Needed: 100 a year of an inner cross member for a load cart's welded frame. The cart's wheels stand outside the frame and try to bend it across its width.

Datum: the member's middle.
- It fits between two side members whose faces are 398.4 mm apart, and lies flush with their 31.75 mm height.
- Threaded bosses, 19 mm across and 31.75 mm long, are welded in at ±147 mm for the wheel units' bolts.
- A battery box hangs below on M6 screws at ±112 mm, 15.4 mm towards the cart's middle. An electronics tray hangs at ±78 mm, 13.6 mm towards its end.
- Those screws are fitted from below, after welding.
- Bending at full load, standing still: 85 N m at the bosses, 114 N m in the middle.
- Indoor use, damp wiping.

The two rows of hanging screws lie 29 mm apart, so the member needs a wide, flat underside. A 50.8 x 31.75 mm tube in 304 gives it, with a 3.175 mm wall.

Strength is ample. In the middle, 114 N m over 4,560 mm³ is 25 MPa. At the bosses the holes cut the modulus to about 3,000 mm³, and 85 N m gives 28 MPa.

I saw the tube to 398.4 mm and drill 19.05 mm through both walls at ±147 mm, so each boss is welded above and below. Nobody can hold a nut inside a closed tube, so the lower wall gets four 9 mm holes, countersunk to 11 mm, for flush blind rivet nuts. The box and tray flanges then lie flat against it.

There is also a 3 mm hole in the lower wall at mid-length.

The model, in build123d:

```python
"""Cross tube."""

from build123d import *

RIVET_NUT_D = 9
RIVET_NUT_HEAD = 11
DECK_L = 1010
DECK_W = 500
TUBE_W, TUBE_H, TUBE_WALL, TUBE_R = 50.8, 31.75, 3.175, 3.5
VENT_D = 3
END_X = (DECK_L - TUBE_W) / 2
CROSS_L = DECK_W - 2 * TUBE_W
BOSS_HOLE = 19.05
WHEEL_X = 325
BOLT_X, BOLT_Y = END_X - WHEEL_X, (218, 147)  # a corner's bolts: either side of its wheel, and out from the centre line
CROSS_X = WHEEL_X - BOLT_X
BOX_SCREW = (155, 112)
TRAY_SCREW_X = 184
TRAY_SCREW_Y = 78
SIDES = (-1, 1)


def circles(plane, d, points):
    with BuildSketch(plane) as holes:
        with Locations(*points):
            Circle(d / 2)
    return holes.sketch


def tube_section(plane, w, wall):
    with BuildSketch(plane) as section:
        RectangleRounded(w, TUBE_H, TUBE_R)
        RectangleRounded(w - 2 * wall, TUBE_H - 2 * wall, TUBE_R - wall, mode=Mode.SUBTRACT)
    return section.sketch


CROSS_BOSSES = [(i * BOLT_Y[1], 0) for i in SIDES]
CROSS_HANGERS = [(i * y, CROSS_X - x) for x, y in (BOX_SCREW, (TRAY_SCREW_X, TRAY_SCREW_Y)) for i in SIDES]  # for the box and a tray
LOWER_WALL = Location((0, 0, -TUBE_H / 2), (180, 0, 0))

with BuildPart() as tube:
    extrude(tube_section(Plane.YZ, TUBE_W, TUBE_WALL), amount=CROSS_L / 2, both=True)
    extrude(circles(Plane.XY, BOSS_HOLE, CROSS_BOSSES), amount=TUBE_H, both=True, mode=Mode.SUBTRACT)
    with Locations(*[Pos(x, y, 0) * LOWER_WALL for x, y in CROSS_HANGERS]):
        CounterSinkHole(RIVET_NUT_D / 2, RIVET_NUT_HEAD / 2, 2 * TUBE_WALL, 90)
    extrude(circles(Plane.XY, VENT_D, [(0, 0)]), amount=-TUBE_H, mode=Mode.SUBTRACT)  # vent for welding

result = tube.part
```
